Water enters a small pump through this part, which takes a G1 1/4 suction pipe at its front face and must hold 8 bar of clean water at up to 80 °C. Measured back from that face, it sits in a 49 mm hole in the casing, whose inner face lies at 10 inside a collar that is 51 across there and opens out from 10.7; at 50 it carries and centres a 1.5 mm plate with a 52 mm hole; and it houses a loose sealing ring, 48 outside, 41.4 bore and 6.5 long, which must float sideways round the impeller's 41 mm neck, whose front end turns at 44. Each year 20,000 are needed.

The part has to join a pipe thread, a casing, a plate and a running seal on one axis, so it is turned from 304 tube, which welds to a stainless casing.

The front is 48.9 mm across and goes through the casing's hole from inside. A 50 mm shoulder at 10 sets its depth, and pressure pushes it outward onto that shoulder. From there a cone widens to 54 at 18, because a straight 54 body would foul the collar.

At 50 the body steps down to a 51.9 pilot, which leaves a 1 mm shoulder for the plate. The pilot ends level with the plate's rear face, at 51.5.

The ring's seat is 49.6 across, which gives it 0.8 mm of float all round. It is 6 deep, so the ring stands 0.5 proud. Ahead of the ring's seat a 43.2 bore clears the neck by 1.1 mm, and its floor at 42.5 clears the neck's end by 1.5. The pipe thread is 23 mm deep.

CAD program (CadQuery, mm):

```python
"""Inlet socket. One shoulder seats inside the casing's collar, the other carries the diffuser."""

import cadquery as cq

G_INLET = 41.91
SHEET = 2  # thickness of the casing's wall
COLLAR_X = 8
INLET_D, INLET_BORE, INLET_THREAD = 49, 39, 23
INLET_SHOULDER, INLET_BODY, INLET_BODY_X, INLET_PILOT = 50, 54, 18, 52
NECK_BORE = 43.2
NECK_DEPTH = 9
RING_SEAT = 49.6
RING_DEPTH = 6
DIFFUSER_X = 50
DIFFUSER_T = 1.5
INLET_L = DIFFUSER_X + DIFFUSER_T
EDGE = 0.5


def turned(*corners):
    """A solid of revolution through corners (r, z)."""
    return cq.Workplane("XZ").polyline(corners).close().revolve(360, (0, 0, 0), (0, 1, 0))


def port(d, depth):
    """A pipe thread from z = 0, with a countersunk mouth."""
    return turned((0, 0), (d / 2 + EDGE / 2, 0), (d / 2, EDGE / 2), (d / 2, depth), (0, depth))


r, seat, body, pilot = INLET_D / 2 - 0.05, COLLAR_X + SHEET, INLET_BODY / 2, INLET_PILOT / 2 - 0.05
result = (
    turned((INLET_BORE / 2, 0), (r - EDGE, 0), (r, EDGE), (r, seat), (INLET_SHOULDER / 2, seat), (body, INLET_BODY_X), (body, DIFFUSER_X),
           (pilot, DIFFUSER_X), (pilot, INLET_L), (INLET_BORE / 2, INLET_L))
    .cut(port(G_INLET, INLET_THREAD))
    .faces(">Z").workplane(origin=(0, 0, INLET_L))
    .cboreHole(NECK_BORE, RING_SEAT, RING_DEPTH, NECK_DEPTH)
)
```
